- Fixed pivot for a small steel lever that swings 24° at up to 150 cycles a minute.
- Held in two aluminium cheeks, in holes of 3.97 mm. The cheeks stand 10.5 mm apart and measure 27.6 mm over their outer faces.
- Those outer faces bolt against machines, so nothing may stand proud of them.
- The lever's hub, 10.1 mm long with a 4.03 mm bore, fills the space between the cheeks.
- Goes in from one side, through cheek, hub and second cheek, without shaving the aluminium.
- Carries up to 180 N across the hub, with grease.
- 60,000 a year.

The two hole sizes set the diameter. At 4.00 mm the shaft has 0.03 mm of interference in the cheeks and 0.03 mm of play in the hub, so it stays still and the lever turns on it.

It is cropped from 420 wire and squared in one blow, then hardened against the steel hub and ground to size. Treating the load as spread over the 10.5 mm gap, bending is 180 × 10.5 / 8 / 6.3 = 38 MPa.

The ends need the most care. Each tapers by 0.3 mm a side over 1.2 mm, so a 3.4 mm tip finds the hub and the second cheek and then opens each hole gently. About 7 mm of full diameter still grips in each cheek. At 27.5 mm long, the shaft lies just below both mounting faces.

The model, in CadQuery:

```python
"""Lever shaft."""

import cadquery as cq

SHAFT_D = 4
SHAFT_L = 27.5
SHAFT_LEAD, SHAFT_LEAD_L = 0.3, 1.2  # the shaft's ends lead it through hub and cheeks without shaving them, and lie flush

shaft = (
    cq.Workplane("XZ")
    .polyline([
        (0, 0),
        (SHAFT_D / 2 - SHAFT_LEAD, 0),
        (SHAFT_D / 2, SHAFT_LEAD_L),
        (SHAFT_D / 2, SHAFT_L - SHAFT_LEAD_L),
        (SHAFT_D / 2 - SHAFT_LEAD, SHAFT_L),
        (0, SHAFT_L),
    ])
    .close()
    .revolve(360, (0, 0, 0), (0, 1, 0))
)

result = shaft
```
